Closes the side of a robot forearm: a belt drive on the right, cables on the left. 300 a year.
- Datum: wrist joint axis on the forearm's flat cheek, x toward the tool.
- Cheek outline: a smooth curve through (59, 0), (42, ±42), (0, ±60), (-130, ±61), (-200, ±58), (-260, ±46), (-298, 0).
- M4 threads at (52, 0), (-40, ±52), (-166, ±51), (-260, ±36). A seal 0.8 thick lies between.
- Pulleys up to 42 across, joined by a belt, at x = 0 and -165, with parts up to 40.5 above the cheek.
- Under the pulleys: at x = 0 a reducer 64 across, up to 26.5 above the cheek; at x = -165 a motor plate 104 long and 66 wide, with screw heads up to 22 above the cheek.
- Nothing may stand more than 50 above the cheek, or it could strike the upper arm when the forearm rolls.
- Knocks by hand; indoors; removed for service.

The two sides hide different things, but the cheek outline is symmetrical about x. I keep the cover symmetrical as well, so one mould makes all 300 a year. ABS is tough enough for knocks and moulds with a good face.

It is a shell 44 high. The roof is 2.5 thick, and the sides thicken from 2.6 at the rim to about 3.7 just under the roof. Its roof clears the tallest drive part by nearly 2, and with the seal it stands 44.8 above the cheek. The sides lean in all the way from rim to roof, so it leaves the mould without slides.

Seven drafted scallops, 25 wide at the bottom and open to the outside, take the screws down to a 3 mm floor near the rim. The heads therefore press on the seal through that floor and don't bend the roof. A plain round well, 9 wide, would break out through the leaning side, and its outer wall would thin to a sharp, weak edge of about 20°. At x = -40 its wall would also stand only 0.4 off the side at the foot, and the mould would need a blade as thin to form that slit. So each scallop is centred about 7 outside its screw: it leaves no outer wall, and meets the side at over 70°. Its edges there are rounded by 0.5, as hands meet them.

A knock can crack ABS at a sharp inner corner. Where the scallops meet the sides and their floors, and the sides the roof, the corners are therefore rounded by 1.25, half the roof's thickness. The 7 wide screw heads still lie on the flat of the floor, with 0.8 to spare.

CAD program (build123d, mm):

```python
"""Forearm cover. z = 0 is its underside, which lies on the seal, 0.8 above the cheek; z points away from the forearm."""

import math
from itertools import accumulate
from build123d import *

CLEAR = {3: 3.4, 4: 4.5, 5: 5.5, 6: 6.6, 8: 9, 10: 11, 12: 13.5}
DRAFT = 2
SCALLOP_D = 25
FORE_SEAM = 66
FORE_OUT = 110
FORE_RIM = [(-298, 0), (-288, -25), (-260, -46), (-200, -58), (-130, -61), (-60, -61), (0, -60), (42, -42), (59, 0)]
FORE_FACE = [(-260, 0), (-254, -14), (-236, -25), (-195, -32), (-130, -36), (-60, -37), (0, -37), (26, -26), (37, 0)]
FORE_SCREWS = [(52, 0), *((x, side * y) for x, y in ((-40, 52), (-166, 51), (-260, 36)) for side in (-1, 1))]
FORE_SCALLOPS = [(59, 0), *((x, side * y) for x, y in ((-40, 59), (-166, 58), (-263, 42)) for side in (-1, 1))]  # about 7 outside the screws, so that no thin wall is left there
COVER_WALL = 2.5
COVER_FLOOR = 3
SCALLOP_WALL = 2
SCALLOP_EDGE = 0.5  # rounds the edges where the scallops leave the sides
COVER_FILLET = COVER_WALL / 2  # in the corners of scallops, and under the roof's edge
COVER_CROWN = [(0, 0), (0.3, 0.09), (0.6, 0.28), (0.85, 0.61), (1, 1)]  # height, and way from the rim's outline to the face's
UP = (Align.CENTER, Align.CENTER, Align.MIN)
RIGHT = Plane.XY
CENTRE = [(0, 0)]


def flipped(points):
    return [(x, -y) for x, y in points]


def spots(plane, points, height=0):
    return [plane.location * Pos(x, y, height) for x, y in points]


def turned(profile):
    """A solid of revolution about z from (radius, height) corners."""
    return Solid.revolve(Face(Wire.make_polygon([(r, 0, z) for r, z in profile])), 360, Axis.Z)


def rod(plane, points, d, start, end, mode=Mode.ADD):
    with Locations(*spots(plane, points, min(start, end))):
        Cylinder(d / 2, abs(end - start), align=UP, mode=mode)


def bore(plane, points, d, start, end):
    rod(plane, points, d, start, end, Mode.SUBTRACT)


def boss(plane, points, d, start, end, mode=Mode.ADD):
    """A round boss that is d across at its end and drafted toward it."""
    with Locations(*spots(plane, points)):
        add(turned([(0, start), (d / 2 + abs(end - start) * math.tan(math.radians(DRAFT)), start), (d / 2, end), (0, end)]), mode=mode)


def closed(points, z, inset=0, like=None):
    """A smooth closed outline through anticlockwise points, at height z, drawn in by inset."""
    like = like or points
    steps = [0, *accumulate(math.dist(a, b) for a, b in zip(like, like[1:] + like[:1]))]
    curve = lambda through: Edge.make_spline([(x, y, z) for x, y in through], periodic=True, parameters=steps)
    if inset:
        ways = [curve(points).geom_adaptor().DN(s, 1) for s in steps[:-1]]
        points = [(x - inset * w.Y() / w.Magnitude(), y + inset * w.X() / w.Magnitude()) for (x, y), w in zip(points, ways)]
    ways, loop, half = [Vector(curve(points).geom_adaptor().DN(s, 1)) for s in steps], [(x, y, z) for x, y in points + points[:1]], len(points) // 2
    return Wire([Edge.make_spline(loop[a:b + 1], [ways[a], ways[b]], parameters=steps[a:b + 1], scale=False) for a, b in ((0, half), (half, len(points)))])


def both_sides(half):
    return half + flipped(half[-2:0:-1])


def forms(outside, inside, screws, height, scallops):
    """A cover's skin and room, with a drafted scallop for each screw."""
    with BuildPart() as scallop:
        boss(Plane((0, 0, 0), (0, 1, 0)), CENTRE, SCALLOP_D, height + 1, COVER_FLOOR)
        fillet(edges().sort_by(Axis.Z)[0], COVER_FILLET)
    with BuildPart() as skin:
        add(outside)
        for at in scallops:
            add(Pos(*at) * scallop.part, mode=Mode.SUBTRACT)
            fillet(edges(Select.NEW), SCALLOP_EDGE)
        bore(RIGHT, screws, CLEAR[4], -1, COVER_FLOOR + 1)
    with BuildPart() as walls:
        for (u, v), (x, y) in zip(screws, scallops):  # their seams look outward, clear of the edges that are rounded
            boss(Plane((x, y, 0), (x - u, y - v, 0)), CENTRE, SCALLOP_D + 2 * SCALLOP_WALL, height + 1, -COVER_WALL - 1)
    with BuildPart() as room:
        add(inside)
        add(walls.part, mode=Mode.SUBTRACT)
        fillet(edges(Select.NEW).filter_by_position(Axis.Z, 0, height), COVER_FILLET)
        fillet(edges().group_by(Axis.Z)[-1], COVER_FILLET)  # under the roof
    return skin.part, room.part


def hollow(skin, room):
    with BuildPart() as shell:
        add(skin)
        add(room, mode=Mode.SUBTRACT)
    return shell.part


def crown(rim, face, height, wall=0, rise=COVER_CROWN):
    levels = [(h * (height - wall) - (wall and not h), [(a + (c - a) * t, b + (d - b) * t) for (a, b), (c, d) in zip(rim, face)], wall * (1.05 + 0.25 * h)) for h, t in rise]
    return Solid.make_loft([closed(points, z, inset, rim) for z, points, inset in levels])


def side_cover(rim, face, height, screws, scallops):
    return forms(crown(rim, face, height), crown(rim, face, height, COVER_WALL), screws, height, scallops)


def forearm_cover():
    rim, face = (both_sides(half)[4:] + both_sides(half)[:4] for half in (FORE_RIM, FORE_FACE))  # from x = -130, so that the skin's seams lie clear of the scallops
    return side_cover(rim, face, FORE_OUT - FORE_SEAM, FORE_SCREWS, FORE_SCALLOPS)


result = hollow(*forearm_cover())
```
